Job: join a drone's leg to the flat underside of its frame. The leg is a 20 mm tube that slopes outward and down, 21° from plumb. Call the point where its axis would meet the frame's face the origin, x outward. M4 screws come down through the frame at x = -28 and x = 5, each 7 mm to either side of the leg's plane.

The ground pushes up at the leg's foot, 182 mm outward of the origin. In the worst landing that is 200 N, so 36 N m at the frame. Legs get bent, and a workshop must be able to draw one out and fit another without touching the frame. Mud, rain and spray reach the part. There are four legs to a craft and 300 craft a year; left and right should not differ.

The landing moment tries to lever the part off the frame about its outer edge. About that edge the ground's push has 200 N x 169 mm = 34 N m. The inner pair of screws, 41 mm away, resists with about 0.83 kN, or 410 N each, which M4 takes easily.

These screws hold a foot 8 mm thick and 24 mm wide. They sit about 18 mm from the body, so the foot sees 15 N m and about 59 MPa, with a 5 mm radius in the corner. The outer pair enters the body in blind threads, 9 mm deep.

The body follows the leg. It is 24 mm wide with a 20.1 mm bore that takes 34 mm of tube, and two M3 bolts cross it, so a bent leg comes out without loosening the frame. The holes run fore and aft, where sideways bending stresses the tube least.

It is milled from 6061 in three settings: outline and cross holes from the side, screw holes from the top, and the bore from below, tilted 21°. Then it is tumbled and anodised. Both sides of the leg's plane are alike, so one part serves all corners.

The part in CadQuery (millimetres):

```python
"""Leg socket."""

from math import cos, radians, sin, tan
import cadquery as cq

SHEET = 1.52
CLEAR = {3: 3.4, 4: 4.5, 5: 5.5}               # clearance holes, ISO 273
PITCH = {3: 0.5, 4: 0.7, 5: 0.8, 6: 1.0}
LEAD_IN = 0.5
ARM_Z = 518                                    # arm axis over the floor
CLAMP_H = 24
FLOOR_Z = ARM_Z - CLAMP_H
BELLY_Z = FLOOR_Z - SHEET
LEG_SPLAY = 21
PAD_D = 30
SKID_Z = PAD_D / 2
LEG_END = 491
LEG_MOUTH = 457
LEG_BOLTS = (466, 481)
LEG_BORE, LEG_SOCKET_W, LEG_SOCKET_FOOT, LEG_SOCKET_THREAD = 20.1, 24, (34, 8), 9
LEG_SOCKET_SCREWS = [(x, y) for x in (-28, 5) for y in (-7, 7)]
DOUBLER_T = 3.04                               # plate that stiffens the frame's sheet above the socket
SOCKET_Z = BELLY_Z - DOUBLER_T


def tap(spots, d, depth):
    """A blind thread down from z = 0, with its core hole three pitches deeper."""
    core, end = d - PITCH[d], depth + 3 * PITCH[d]
    hole = (
        cq.Workplane("XZ")
        .polyline([(0, 0), (d / 2, 0), (d / 2, -depth), (core / 2, -depth), (core / 2, -end), (0, -end - 0.3 * core)])
        .close()
        .revolve(360, (0, 0, 0), (0, 1, 0))
    )
    holes = cq.Workplane("XY")
    for x, y in spots:
        holes = holes.add(hole.translate((x, y, 0)))
    return holes.combine()


def along_leg(z):
    return (z - SKID_Z) / cos(radians(LEG_SPLAY))


def down_leg(s, aside=0):
    """(x, z) of a point on the leg, from where its axis meets the socket's sole."""
    d, a = along_leg(SOCKET_Z) - s, radians(LEG_SPLAY)
    return d * sin(a) + aside * cos(a), -d * cos(a) + aside * sin(a)


def make_leg_socket():
    half, (foot, thick) = LEG_SOCKET_W / 2, LEG_SOCKET_FOOT
    side = half / cos(radians(LEG_SPLAY))
    profile = [(-foot, 0), (side, 0), (*down_leg(LEG_MOUTH, half), 1.5), (*down_leg(LEG_MOUTH, -half), 1.5), (thick * tan(radians(LEG_SPLAY)) - side, -thick, 5), (-foot, -thick, 1.5)]
    socket = (
        cq.Workplane("XZ", origin=(0, half, 0))
        .polyline([c[:2] for c in profile])
        .close()
        .extrude(LEG_SOCKET_W)
    )
    for x, z, radius in profile[2:]:
        socket = socket.edges(cq.selectors.NearestToPointSelector((x, 0, z))).fillet(radius)

    r = LEG_BORE / 2
    bore = (
        cq.Workplane("XZ")
        .polyline([
            down_leg(LEG_MOUTH),
            down_leg(LEG_MOUTH, r + LEAD_IN),
            down_leg(LEG_MOUTH + LEAD_IN, r),
            down_leg(LEG_END, r),
            down_leg(LEG_END),
        ])
        .close()
        .revolve(360, (*down_leg(LEG_MOUTH), 0), (*down_leg(LEG_END), 0))
    )
    bolts = (
        cq.Workplane("XZ", origin=(0, half, 0))
        .pushPoints([down_leg(s) for s in LEG_BOLTS])
        .circle(CLEAR[3] / 2)
        .extrude(LEG_SOCKET_W)
    )
    screws = cq.Workplane("XY").pushPoints(LEG_SOCKET_SCREWS[:2]).circle(4 / 2).extrude(-thick)  # M4
    threads = tap(LEG_SOCKET_SCREWS[2:], 4, LEG_SOCKET_THREAD)
    return socket.cut(bore).cut(bolts).cut(screws).cut(threads)


result = make_leg_socket()
```
